A cover is needed over the place where the cable leaves a motor's side. Heights are from that flat side; y = 0 is the joint between stack and rear cap, positive to the rear; x = 0 is the middle.

- Seal: a flat rubber gasket, 1.5 mm thick, to be squeezed to 1.2 mm and no further. In front of y = 0 it lies on the stack, whose side has fine ribs along y, 0.25 mm deep, and a groove 0.6 mm deep at x = ±16 to ±18.2. IP40 is needed.
- Screws: two M3 with 5.6 mm heads, into threads at x = ±14.4, y = 4.5.
- Cable: 7.5 mm, axis at height 5.8, leaving toward −y through a rubber grommet with a 10.2 mm neck, a groove 2.1 mm wide and an inner flange 15 mm wide, 10 mm high and 1.6 mm thick.
- Clamp: a saddle below the cable has two jaws, 1.2 mm thick, at y = 1.0 and 4.2, topping out at height 5.4. They bite 0.6 mm into the jacket. The cover must press the cable onto them against a pull of 100 N.
- Inside: loose cores, and an earth screw at x = −10.8, y = 13.2, up to height 3.6.

Limits: height 15, y = 21, x = ±28. Live wires at 325 V, case at 110 °C. 20,000 a year.

The cover has three jobs at once: seal, clamp and enclose live wires. Flame-retardant glass-filled nylon does them in one moulding, from a two-plate mould parted at the rim.

It is 37 mm wide, 24 mm long and 12 mm high, so with the gasket it stands 13.2 mm off the motor. Walls are 1.8 mm, but the screw pockets leave only 1.3 mm toward the room and about 1 mm toward the cover's ends. A low base spans the screws, and only the middle rises over the cable.

A foot 1.2 mm high under each screw meets the metal when the gasket is squeezed by a fifth, so tightening can't crush it. Between the stack's ribs only 0.05 mm of squeeze is left (1.5 − 1.2 − 0.25), and the two grooves stay open by 0.3 mm as far as the rear cap, where they end. That does for IP40, but not for water. Screw heads sit in 6 mm pockets, with 3.4 mm of nylon under each head, foot included.

Two ribs between the screw bosses face the saddle's jaws and bite 0.6 mm from above. Together they close the jacket from 7.5 to 6.3 mm. A gap of 0.8 mm between ribs and saddle lets the screws do the pressing. The front wall's arched slot is 9.6 mm wide and squeezes the grommet's neck.

CAD program (build123d, mm):

```python
"""Outlet cover. z = 0 is the rim that lies on the gasket. Two ribs from boss to boss are the upper jaws of the cable's clamp."""

from math import atan, pi, radians, tan
from build123d import *

EDGE_R = 0.5
DRAFT_OUT = 1
DRAFT_PLASTIC = 0.6
COVER_W, COVER_FRONT, COVER_REAR, COVER_BASE_H, COVER_H = 37, -3.5, 20.5, 6.5, 12
COVER_BEVEL_W, COVER_BEVEL, COVER_R = 9, 3.5, 1.5
HOOD_W, HOOD_TOP_W, HOOD_SLOPE, HOOD_LEAN = 26, 22, 7, 0.5
COVER_WALL = 1.8
COVER_SCREW_X = 14.4
COVER_SCREW_Y = 4.5
COVER_HOLE, COVER_POCKET, COVER_BOSS, COVER_SEAT = 3.4, 6, 8.6, 2.2
GASKET_FITTED = 1.2
FOOT_W = 5.2
CABLE_D = 7.5
CABLE_H = 5.8
NECK_D = 9.6
JAW_FRONT, JAW_PITCH, JAW_T, JAW_SPLIT = 0.4, 3.2, 1.2, 0.8  # two pairs of jaws, on the cover and on the saddle
JAW_BITE, JAW_R = 0.6, 4.6  # each bites so far into the jacket, which bulges to the sides
EARTH_X = -10.8
EARTH_Y = 13.2
UP = (Align.CENTER, Align.CENTER, Align.MIN)


def slope(height, angle):
    return height * tan(radians(angle))


JAWS = [JAW_FRONT + JAW_T / 2 + k * JAW_PITCH for k in (0, 1)]
OUTLET_HOLES = [(-COVER_SCREW_X, COVER_SCREW_Y), (COVER_SCREW_X, COVER_SCREW_Y), (EARTH_X, EARTH_Y)]


def rounded(corners):
    with BuildSketch() as shape:
        with BuildLine():
            Polyline(*[c[:2] for c in corners], close=True)
        make_face()
        for radius in sorted({c[2] for c in corners} - {0}):
            spots = [Vector(c[:2]) for c in corners if c[2] == radius]
            fillet([v for v in shape.vertices() if any((Vector(v) - s).length < 1e-4 for s in spots)], radius)
    return shape.sketch


def cover_corners(inset=0):
    """The outlet cover in plan."""
    x, front, rear, r = COVER_W / 2 - inset, COVER_FRONT + inset, COVER_REAR - inset, max(COVER_R - inset, 0.6)
    bevel = atan(COVER_BEVEL / COVER_BEVEL_W)
    half = [(x, front, r), (x, COVER_REAR - COVER_BEVEL - inset * tan(pi / 4 - bevel / 2), r), (COVER_W / 2 - COVER_BEVEL_W - inset * tan(bevel / 2), rear, r)]
    return half + [(-u, v, r) for u, v, r in half[::-1]]


def hood_corners(width, front, rear, radius):
    """The cover's upper tier in plan: its rear corners follow the base's bevels."""
    flat = min(COVER_W / 2 - COVER_BEVEL_W, width / 2 - (HOOD_W - HOOD_TOP_W) / 2)
    half = [(width / 2, front, radius), (width / 2, rear - (width / 2 - flat) * COVER_BEVEL / COVER_BEVEL_W, radius), (flat, rear, radius)]
    return half + [(-u, v, r) for u, v, r in half[::-1]]


def arch(d, height):
    """The grommet's section: round above the cable, straight down to the seat."""
    with BuildSketch() as section:
        with Locations((0, height)):
            Circle(d / 2)
        flare = slope(height, 2)
        Polygon((-d / 2 - flare, 0), (d / 2 + flare, 0), (d / 2, height), (-d / 2, height), align=None)
        Rectangle(2 * d, d, align=(Align.CENTER, Align.MAX), mode=Mode.SUBTRACT)
    return section.sketch


def cover_body(wall=0):
    """The cover's outer shape; with a wall, the room in it."""
    ledge, lean = COVER_BASE_H - wall, slope(COVER_BASE_H, DRAFT_OUT)
    front, rear, r = COVER_FRONT + wall + lean, COVER_REAR - wall - lean, max(COVER_R - wall, 0.6)
    with BuildPart() as body:
        extrude(rounded(cover_corners(wall)), ledge, taper=DRAFT_OUT)
        loft([Pos(0, 0, ledge) * rounded(hood_corners(HOOD_W - 1.3 * wall, front + 0.2, rear - 0.2, r)),
              Pos(0, 0, COVER_H - wall) * rounded(hood_corners(HOOD_TOP_W - 1.3 * wall, front + HOOD_LEAN, rear - HOOD_SLOPE + wall / 2, r))], ruled=True)
        fillet(body.faces().sort_by(Axis.Z)[-1].edges(), EDGE_R)
    return body.part


COVER_SCREWS = OUTLET_HOLES[:2]


def cover_outside():
    """What is sunk into the cover from above: the screw pockets."""
    with BuildPart() as pockets:
        with Locations(*[(x, y, COVER_SEAT) for x, y in COVER_SCREWS]):
            Cone(COVER_POCKET / 2, COVER_POCKET / 2 + slope(COVER_H, DRAFT_PLASTIC), COVER_H, align=UP)
    return pockets.part


def foot_corners(side, play=0, end=COVER_W / 2):
    """A foot of the cover in plan, from the cover's end round its screw and back; with play, its notch in the gasket."""
    half = FOOT_W / 2 + play
    corners = [(end, -half, 0), (COVER_SCREW_X - half, -half, half - 0.1), (COVER_SCREW_X - half, half, half - 0.1), (end, half, 0)]
    return [(side * x, COVER_SCREW_Y + side * y, r) for x, y, r in corners]


def jaw_mouth(height, side):
    """The arc that a jaw leaves free, about a cable at this height: above it for side 1, below it for -1."""
    with BuildSketch() as mouth:
        with Locations((0, height + side * (CABLE_D / 2 - JAW_BITE - JAW_R))):
            Circle(JAW_R)
    return mouth.sketch


height = CABLE_H - GASKET_FITTED
with BuildPart() as jaws:
    with BuildSketch(Plane.XY.offset(height + JAW_SPLIT / 2)):
        with Locations(*[(0, y) for y in JAWS]):
            Rectangle(COVER_W, JAW_T)
    extrude(amount=COVER_H - height, taper=-DRAFT_PLASTIC)
    extrude(Plane.XZ * jaw_mouth(height, 1), COVER_REAR, both=True, mode=Mode.SUBTRACT)
with BuildPart() as room:
    add(cover_body(COVER_WALL))
    with Locations(*COVER_SCREWS):  # screw bosses
        Cone(COVER_BOSS / 2, COVER_BOSS / 2 + slope(COVER_H, DRAFT_OUT), COVER_H, align=UP, mode=Mode.SUBTRACT)
    add(jaws.part, mode=Mode.SUBTRACT)
with BuildPart() as cover:
    add(cover_body())
    add(room.part, mode=Mode.SUBTRACT)
    add(cover_outside(), mode=Mode.SUBTRACT)
    for side in (1, -1):
        extrude(rounded(foot_corners(side)), GASKET_FITTED, dir=(0, 0, -1))
    with Locations(*[(x, y, COVER_SEAT) for x, y in COVER_SCREWS]):
        Hole(COVER_HOLE / 2, COVER_SEAT + GASKET_FITTED)
    extrude(Plane.XZ.offset(-COVER_FRONT) * arch(NECK_D, height), COVER_WALL + 1, dir=(0, 1, 0), mode=Mode.SUBTRACT)

result = cover.part
```
